In a belt feeder that pushes copper tube, each of two shafts carries a toothed pulley on its front end, and this part keeps the pulley from working forward off the shaft. The pulley's end face is a flat ring from its 20 mm bore out to 59 mm, cut by a keyway that reaches 13 mm from the axis; the shaft ends 0.5 mm behind that face with a central M6 thread, and a pressed-on belt flange, 60 mm in the bore, lies 1 mm behind the face and must not be loaded. A key carries the 22 N m of torque, so only the belt's slight sideways drift acts here, at 262 rpm in a dry workshop where hands reach the front to set the belts; 240 are needed a year.

The stop has to press on the pulley's hub and on nothing else. A flat disc 54 mm across stays inside the 59 mm hub face, so it cannot load the belt flange, and it closes the front of the keyway as well.

One M6 screw through a 6.6 mm hole holds it. As the shaft ends 0.5 mm short of the hub, tightening the screw clamps the pulley and does not merely seat the disc on the shaft. The disc is 4 mm thick and bridges the open 20 mm bore between the screw's head and the hub.

It is C45, turned from bar, drilled and parted off, which suits a round part at 240 a year. Both rims have a 1 mm chamfer, because hands come near this face. Zinc plating keeps rust off a part that is touched and not oiled.

CAD program (OpenSCAD, mm):

```openscad
// Drive cap.

$fn = 180;

CLEAR_M6 = 6.6;  // ISO 273
DRIVE_CAP = [54, 4];  // diameter, thickness
EDGE = 1;

// A round along Z from 0 with a bore. The outer ends are chamfered.
module turned(size, bore, edge) {
    r = size[0] / 2;
    end = size[1];
    rotate_extrude()
        polygon([
            [bore / 2, 0],
            [r - edge, 0],
            [r, edge],
            [r, end - edge],
            [r - edge, end],
            [bore / 2, end]
        ]);
}

module drive_cap() {
    turned(DRIVE_CAP, bore = CLEAR_M6, edge = EDGE);
}

drive_cap();
```
